Cooks work this control of a gas range with wet or greasy fingers, often through a cloth. It is pushed in, then turned. The datum is the spindle's axis at the front panel's face, in mm.

- Spindle: 8 diameter, standing 15 out of the panel. A flat over its last 12 leaves 6.5; with the tap off, the flat faces right.
- Travel: 3 towards the panel, then up to 210 degrees of turn.
- Show the setting from a standing position: the mark points up when off.
- Must not work loose; any fastener should be out of the cook's sight.
- Room: a smaller knob's rim is 36 to one side. A ledge above starts 33 over the axis at the panel and juts out 50, which the knob must not pass.
- The spindle reaches about 70 °C. Grease and detergents.
- 4,000 a year.

Wet fingers need something to turn against, so a blade about 16 mm thick rises from a round skirt of 62 mm. The skirt leaves 5 mm to the next knob. The knob is 45 mm high and sits 4 mm off the panel, so it ends 1 mm inside the ledge and still has 1 mm left when pushed in.

It is moulded in black phenolic, which doesn't soften at 70 °C and resists grease. Everything is cored from behind with draft, so the mould needs no side cores. A ring pocket leaves a 3 mm skirt wall, and two pockets and a round core above the bore thin the blade, which would otherwise be a thick lump that cures unevenly.

The D-shaped bore is 11 mm deep and its floor rests on the spindle's end, which sets the gap to the panel. Its flat takes the torque. An M4 set screw holds the knob on, in a square nut slipped into a slot from behind. Its radial hole is drilled after moulding, opposite the engraved pointer, so it faces down when the tap is off.

The pointer is a groove, 1.6 mm wide and 0.6 mm deep, filled with white paint. Both ends of the blade look alike, and a bare groove would be black in black, so a burner turned to 180 degrees could pass for one that is off. With the fill, the white is at the upper end when off and at the lower end at 180 degrees. To a standing cook who looks down at 60 degrees, the line is still 1.6 x cos 60° = 0.8 mm wide when it lies level. That takes a flush fill: were only the groove's floor painted, its upper edge would hide 0.6 x tan 60° = 1 mm of the 1.6. The paint is a two-part epoxy, wiped in after moulding and baked at 100 °C, so it stands 70 °C, grease and detergents.

The part in FreeCAD (millimetres):

```python
"""Burner knob. z points away from the panel and starts 4 off its face; with the tap off, -x points up."""

import math

import FreeCAD as App
import Part
from FreeCAD import Vector

FASCIA = 48
KNOB_D = 62
KNOB_H = 45
KNOB_GAP = 4
KNOB_HUB, KNOB_PLAY = 7.5, 0.15
SET_HOLE = 4.3
SET_Z = 4
SET_NUT = 7
SET_NUT_T = 2.2
SET_NUT_AT = 1.7
TAP_Y = -41  # the tap's front plate, 7 behind the panel's face at -FASCIA; the spindle's "out" counts from it
TAP = dict(spin=8, flat=6.5, out=22)

UP = Vector(0, 0, 1)


def turned(*points):
    """A round piece about z, from the (radius, z) points of its half section."""
    corners = [Vector(0, radius, z) for radius, z in points]
    return Part.Face(Part.makePolygon(corners + corners[:1])).revolve(Vector(), UP, 360)


def drilled(d, depth):
    """A blind hole along -z that ends in the drill's point."""
    return turned((0, 0), (0, -depth - 0.3 * d), (d / 2, -depth), (d / 2, 0))


def slot(length, width, depth, taper=0):
    """A round-ended slot along x, up from z = 0; its walls lean in by the taper."""
    reach, low = (length - width) / 2, width / 2
    high = low - depth * math.tan(math.radians(taper))
    half = Part.makePolygon(
        [
            Vector(reach, 0, 0),
            Vector(reach, -low, 0),
            Vector(reach, -high, depth),
            Vector(reach, 0, depth),
            Vector(reach, 0, 0),
        ]
    )
    end = Part.Face(half).revolve(Vector(reach, 0, 0), UP, 180)
    section = Part.makePolygon(
        [
            Vector(-reach, -low, 0),
            Vector(-reach, low, 0),
            Vector(-reach, high, depth),
            Vector(-reach, -high, depth),
            Vector(-reach, -low, 0),
        ]
    )
    middle = Part.Face(section).extrude(Vector(2 * reach, 0, 0))
    return middle.multiFuse([end, end.rotated(Vector(), UP, 180)]).removeSplitter()


def grip(r, h, skirt, blade):
    """A round skirt that sweeps up into a blade along x, thickest in its middle."""
    bow = 3 * r
    part = turned((0, 0), (r, 0), (0.97 * r, skirt), (0.85 * r, h), (0, h))
    for way in (-1, 1):
        top = Vector(0, way * blade, h)
        root, rim = Vector(0, way * (blade + h / 40), 0.65 * h), Vector(0, way * (r + 0.5), skirt)
        centre = Vector(0, -way * bow, 0)

        # the sweep leaves the blade's flank tangentially
        chord = rim - root
        lean = (root - top).normalize() + chord * (1 / chord.Length)
        middle = root + lean * (chord.Length**2 / (2 * lean.dot(chord)))
        sweep = Part.Arc(root, middle, rim).toShape()

        lines = Part.makePolygon(
            [rim, Vector(0, way * (r + 0.5), 0), centre, Vector(0, -way * bow, h), top, root]
        )
        side = Part.Face(Part.Wire(lines.Edges + [sweep])).revolve(centre, UP, 360)
        # half a turn keeps the seam off the blade
        part = part.common(side.rotated(centre, UP, 180))
    return part


def d_bore(r, flat, depth, draft):
    """A D-shaped bore up from z = 0, with its size at the floor; it widens towards its mouth."""
    sections = []
    for z, grow in ((0, depth * math.tan(math.radians(draft))), (depth, 0)):
        radius, y = r + grow, flat + grow
        x = math.sqrt(radius**2 - y**2)
        start, end = Vector(x, y, z), Vector(-x, y, z)
        arc = Part.Arc(start, Vector(0, -radius, z), end).toShape()
        sections.append(Part.Wire([arc, Part.LineSegment(end, start).toShape()]))
    return Part.makeLoft(sections, True, True)


def moulded_knob(d, h, tap):
    """Its origin is the middle of the skirt's rim; the spindle's end stands on the floor of its bore."""
    r, spin, skirt, wall = d / 2, tap["spin"] / 2, 0.33 * h, 3
    hub, flat, floor = spin + KNOB_HUB, tap["flat"] - spin, tap["out"] - (TAP_Y + FASCIA + KNOB_GAP)

    part = grip(r, h, skirt, 0.26 * r)
    part = part.makeFillet(r / 20, [e for e in part.Edges if e.CenterOfMass.z > h - 0.001])
    part = part.cut(
        turned((hub, 0), (r - wall, 0), (r - wall - 0.5, skirt - wall - 1), (hub + 0.3, skirt - wall))
    )

    # D bore: its flat turns the spindle
    part = part.cut(d_bore(spin + KNOB_PLAY / 2, flat + KNOB_PLAY / 2, floor, 0.6))

    # slot for the set screw's nut
    thick, wide, depth = SET_NUT_T + KNOB_PLAY, SET_NUT + KNOB_PLAY, SET_Z + SET_NUT / 2
    grow = 2 * depth * math.tan(math.radians(0.6))
    nut_x = spin + SET_NUT_AT + SET_NUT_T - thick / 2
    sections = []
    for z, more in ((0, grow), (depth, 0)):
        x, y = (thick + more) / 2, (wide + more) / 2
        corners = [(-x, -y), (x, -y), (x, y), (-x, y), (-x, -y)]
        sections.append(Part.makePolygon([Vector(nut_x + a, b, z) for a, b in corners]))
    part = part.cut(Part.makeLoft(sections, True, True))

    # pockets core out the blade
    pocket_x = (hub + 0.5 + 0.8 * r) / 2
    pocket_z, pocket_h = skirt - wall - 1, h - skirt
    pocket = slot(0.8 * r - hub - 0.5, 0.2 * r, pocket_h, taper=1)
    for x in (-pocket_x, pocket_x):
        part = part.cut(pocket.translated(Vector(x, 0, pocket_z)))
    core = flat - 0.1
    part = part.cut(
        Part.makeCone(core, core - pocket_h * math.tan(math.radians(1)), pocket_h, Vector(0, 0, pocket_z))
    )

    # engraved pointer, filled flush with white epoxy paint after moulding
    pointer = slot(0.35 * r, 1.6, 0.6).translated(Vector(-0.58 * r, 0, h - 0.6))
    return part.cut(pointer)


d = KNOB_D
h = KNOB_H
tap = TAP

# the set screw goes in from below
set_hole = (
    drilled(SET_HOLE, (d - tap["spin"]) / 2 + 1)
    .rotated(Vector(), Vector(0, 1, 0), 90)
    .translated(Vector(d / 2, 0, SET_Z))
)

result = moulded_knob(d, h, tap).cut(set_hole).removeSplitter()
Part.show(result)
```
